A robot vacuum's main brush needs two flexible blades that sweep dirt off the floor, 400,000 a year. They stand on a hollow plastic core, 22 mm in diameter and 155 long, whose axis is 20 mm above the floor. The core turns at 1,200 rpm in a housing of 21.3 mm radius, over a guard whose opening is 29 mm wide, with edges 20.5 mm from the axis. For each blade it has twelve drilled holes of 3 mm, 12 mm apart, the first 11 mm from its end. They follow a helix of 0.67 degrees per millimetre, and the wall they pass through grows from 2.7 to 4.1 mm. The blade meets grit, hair, damp and kitchen grease, and must go on without glue.

The blade has to bend at its tip and stay put at its root. I press it in NBR, which withstands grease and abrasion, in a mould that parts along the blade's twisted middle.

It reaches 20 mm from the axis, so it just touches a hard floor and clears the housing by 1.3 mm and the edges of the guard's opening by 0.5 mm. It tapers from 4 mm at the root to 1.2 mm at the tip, so most of the bending happens near the floor. Its 149 mm length follows the core's helix through 100 degrees; the blade then strikes the floor point by point and not all at once.

Twelve studs button it through the core. Each fills its 3 mm hole and ends in a barb of 3.8 mm with a tapered nose, which squeezes through and opens inside. The studs grow longer along the blade with the core's wall, so every barb sits 0.3 mm behind it.

CAD program (CadQuery, mm):

```python
"""Brush blade. A helical strip that stands on the core; barbed studs button it through the core's wall.
The core's axis is z, and the lengths named Y run along it; the core's end from which the holes are counted is at z = -82."""

import math
import cadquery as cq

FINE_DRAFT = 0.6
FINE_SLOPE = math.tan(math.radians(FINE_DRAFT))


def polar(r, angle):
    return (r * math.cos(math.radians(angle)), r * math.sin(math.radians(angle)))


BRUSH_R = 20
CORE_R = 11
CORE_Y = (-82, 73)
BLADE_Y = (-80, 69)
BLADE_TWIST = 100
CORE_WALL = 2.6
ANCHOR_D = 3
STUD_Y = range(-71, 62, 12)

twist = lambda y: BLADE_TWIST * (y - sum(BLADE_Y) / 2) / (BLADE_Y[1] - BLADE_Y[0])
core_bore = lambda y: CORE_R - CORE_WALL - (y - CORE_Y[0]) * FINE_SLOPE

root = 4
tip = 1.2

foot, r = [polar(CORE_R + 0.02, way * math.degrees(root / 2 / CORE_R)) for way in (1, 0, -1)], ANCHOR_D / 2
start = cq.Plane(origin=(0, 0, BLADE_Y[0]), xDir=(*polar(1, twist(BLADE_Y[0])), 0), normal=(0, 0, 1))
blade = (
    cq.Workplane(start)
    .moveTo(*foot[0])
    .threePointArc(foot[1], foot[2])
    .lineTo(BRUSH_R, -tip / 2)
    .lineTo(BRUSH_R, tip / 2)
    .close()
    .twistExtrude(BLADE_Y[1] - BLADE_Y[0], BLADE_TWIST)
)
for y in STUD_Y:
    neck = core_bore(y) - 0.3
    stud = (
        cq.Workplane("XY")
        .polyline([(CORE_R + 0.5, 0), (CORE_R + 0.5, r), (neck, r), (neck, r + 0.4), (neck - 1.4, r - 0.4), (neck - 1.4, 0)])
        .close()
        .revolve(360, (0, 0, 0), (1, 0, 0))
        .rotate((0, 0, 0), (0, 0, 1), twist(y))
        .translate((0, 0, y))
    )
    blade = blade.union(stud)

result = blade
```
